We need a piece that joins the upper and lower frame tubes of a barbecue cart. Both tubes are 20 mm outside with a 0.8 mm wall (18.4 mm bore), and they meet end to end; take that joint as the datum. The piece stays in the upper tube for good. The buyer plugs it into the lower one.

One M5 screw crosses the upper tube 23 mm above the joint, another the lower tube 26 mm below it. Both run front to back and must pass through. The upper tube starts to bend 55 mm above the joint; the lower is clear for 400 mm.

A shelf beside the joint can put 11 N m of sideways bending into it. The fire is close above, and the tubes are painted. We can't form tube ends. Quantity: 120,000 a year.

Since the tube ends can't be swaged, a separate length of tube has to fill both bores. I take 18 x 1.5 mm S235 tube, which leaves 0.2 mm a side for paint and for an easy push fit.

The wall is set by strength. At 1.5 mm the section modulus is 296 mm³, more than the frame tube's 223 mm³; a 1 mm wall would give only 215 mm³. The 11 N m makes 37 MPa.

The length is 100 mm, half on each side of the joint. That takes in both screws and stops 5 mm short of the bend. The 5.5 mm holes run front to back, near the neutral axis for sideways bending, so they cost little strength.

It is sawn, and both ends get a 1 mm outside chamfer to lead them in. It is spot welded into the upper tube first, then drilled and painted with it, so that the holes line up.

The part in CadQuery (millimetres):

```python
"""Spigot. Its lower end is at z = 0, so the joint lies at z = 50; the _Z values are heights on the cart."""

import cadquery as cq

M5_HOLE = 5.5
JOINT_Z = 575  # the upper and lower tubes meet here
MID_SCREW_Z = 549
TOP_SCREW_Z = 598
SPIGOT_D, SPIGOT_WALL, SPIGOT_L, SPIGOT_CHAMFER = 18, 1.5, 100, 1
SPIGOT_Z = JOINT_Z - SPIGOT_L / 2

holes = (
    cq.Workplane("XZ")
    .pushPoints([(0, z - SPIGOT_Z) for z in (MID_SCREW_Z, TOP_SCREW_Z)])
    .circle(M5_HOLE / 2)
    .extrude(SPIGOT_D, both=True)
)

spigot = (
    cq.Workplane("XY")
    .circle(SPIGOT_D / 2)
    .extrude(SPIGOT_L)
    .edges("%CIRCLE")
    .chamfer(SPIGOT_CHAMFER)
    .faces(">Z")
    .workplane()
    .hole(SPIGOT_D - 2 * SPIGOT_WALL)
    .cut(holes)
)

result = spigot
```
